- Closes the guide head of a plastic-gate cutter: it clamps the fixed jaw and forms one wall of the sliding blade's track.
- Datum: x runs back from the jaw's tip, h up from the blade's drive axis, in mm.
- The head's seat starts at x 55 and runs from h −18.5 to 25, with 3 mm corner cuts in front. A spanner window starts at x 92; above and below it the frame's rails stand 5 mm higher than the seat.
- Tapped M4 holes in the seat: x 62.5 and 84.5, at h 19.25 and −12.75.
- Two 4 mm pins stand 5 mm out of the seat at x 61.5 and 83.5, h 10.
- The jaw stands 0.03 proud of the seat. The blade slides 12 mm under this part, in a slot from h −8 to 3.6.
- The cut levers the blade's rear outward with 735 × 3.57/37 = 71 N; the bevels' side push adds to that and is unmeasured.
- It comes off for knife changes, in plastic dust.
- Quantity: 300 yearly.

The blade rubs on the inner face while its tail presses outward, so this face has to be flat and hard. C45 plate is milled, hardened along the blade's track and ground.

The plate is 5 mm thick, which brings it flush with the pin ends. Four M4 screws clamp it with far more than the known 71 N, which leaves a reserve for the side push. The outline follows the head, but stops at x = 91.8, 0.2 mm short of the window.

The screw holes are 4.5 mm. The pin holes are 4.1 mm, so the cover lifts off the pins without force. They have a small countersink outside. A 0.5 mm chamfer breaks the outer rim.

The part in build123d (millimetres):

```python
"""Head cover."""

from build123d import *

M4 = 4
M5 = 5
CLEARANCE = {M4: 4.5, M5: 5.5}
LEAD_IN = 0.5
EDGE_BREAK = 0.3
SHANK_T = 8
JAW_L = 92
BODY = 37
HEAD_X, HEAD_END_X, HEAD_H, HEAD_CHAMFER = 55, JAW_L, 43.5, 3
HEAD_BOTTOM = -BODY / 2
HEAD_TOP = HEAD_BOTTOM + HEAD_H
FRAME_T = 18
COVER_T, COVER_GAP = (FRAME_T - SHANK_T) / 2, 0.2
HOLE_PITCH, SCREW_ROWS = 22, 32
HEAD_MID = ((HEAD_X + HEAD_END_X) / 2, HEAD_BOTTOM + HEAD_H / 2)
SCREW_POINTS = [(HEAD_MID[0] + u * HOLE_PITCH / 2, HEAD_MID[1] + v * SCREW_ROWS / 2) for u, v in ((-1, 1), (1, 1), (1, -1), (-1, -1))]
PIN_X = 61.5
PIN_H = 10
PIN_POINTS = [(PIN_X, PIN_H), (PIN_X + HOLE_PITCH, PIN_H)]
PIN_HOLE = 4.1
HEAD_NOSE = [(HEAD_X + HEAD_CHAMFER, HEAD_BOTTOM), (HEAD_X, HEAD_BOTTOM + HEAD_CHAMFER), (HEAD_X, HEAD_TOP - HEAD_CHAMFER), (HEAD_X + HEAD_CHAMFER, HEAD_TOP)]
COVER_OUTLINE = [*HEAD_NOSE, (HEAD_END_X - COVER_GAP, HEAD_TOP), (HEAD_END_X - COVER_GAP, HEAD_BOTTOM)]


def outline(points, plane=Plane.XY):
    """A face through the points, facing along the plane's normal whichever way they run."""
    area = sum(a[0] * b[1] - a[1] * b[0] for a, b in zip(points, points[1:] + points[:1]))
    with BuildSketch(plane) as sketch:
        Polygon(*(points if area > 0 else points[::-1]), align=None)
    return sketch.sketch


with BuildPart() as cover:
    extrude(outline(COVER_OUTLINE), COVER_T)
    chamfer(cover.edges().group_by(Axis.Z)[-1], LEAD_IN)
    with Locations(*SCREW_POINTS):
        Hole(CLEARANCE[M4] / 2)
    with Locations(*[(x, y, COVER_T) for x, y in PIN_POINTS]):
        CounterSinkHole(PIN_HOLE / 2, PIN_HOLE / 2 + EDGE_BREAK, counter_sink_angle=90)

result = cover.part
```
